- Inside a crawler track's frame, this part backs up the adjuster that pushes the front idler forward and keeps the belt tight.
- Datum: the adjuster's axis, which runs lengthwise midway between the frame's two side plates.
- The side plates' inner faces are 126 mm apart. They reach from 115 below the axis to 93 above it.
- The underside of the frame's top plate is 86.65 above the axis.
- The adjuster's end is flat, 56 across, with an M12 thread in its middle. It is held from behind.
- Thrust: the drive can pull 10 kN in each run of the belt, so 20 kN at the idler.
- Mud and water. 80 a year.

The thrust has to pass from a 56 mm pad into the frame's side plates. A flat plate across the frame does that: 12.7 mm S355, laser-cut, and welded to both side plates and the top plate.

I check it as a simple beam between the side plates, ignoring the top weld. Half the thrust, 10 kN, acts on a lever of about 51 mm, which gives 0.51 kN m. The plate is 131.65 high, less a 13.5 hole, so its section modulus is 3,180 mm³ and the stress about 160 MPa.

It fills the frame up to the top plate, which adds a third welded edge. Below the axis it stops at 45 mm, enough to back the whole pad. One clearance hole takes the M12 bolt from behind.

The model, in OpenSCAD:

```openscad
// Track bulkhead.

$fn = 96;

T6 = 6.35;
T13 = 12.7;
CLEAR_12 = 13.5;
FRAME_IN = 63;  // half the gap between a track frame's plates
FRAME_TOP = 278;
TENSION_Z = 185;
eps = 0.01;

// A rectangle between two pairs of coordinates.
module span(xs, ys) {
    translate([xs[0], ys[0]])
        square([xs[1] - xs[0], ys[1] - ys[0]]);
}

module holes(d, points) {
    for (p = points)
        translate(p)
            circle(d = d);
}

module track_bulkhead() {
    rotate([90, 0, 90])
        difference() {
            linear_extrude(T13)
                span([-FRAME_IN, FRAME_IN], [-45, FRAME_TOP - T6 - TENSION_Z]);
            translate([0, 0, -eps])
                linear_extrude(T13 + 2 * eps)
                    holes(CLEAR_12, [[0, 0]]);
        }
}

track_bulkhead();
```
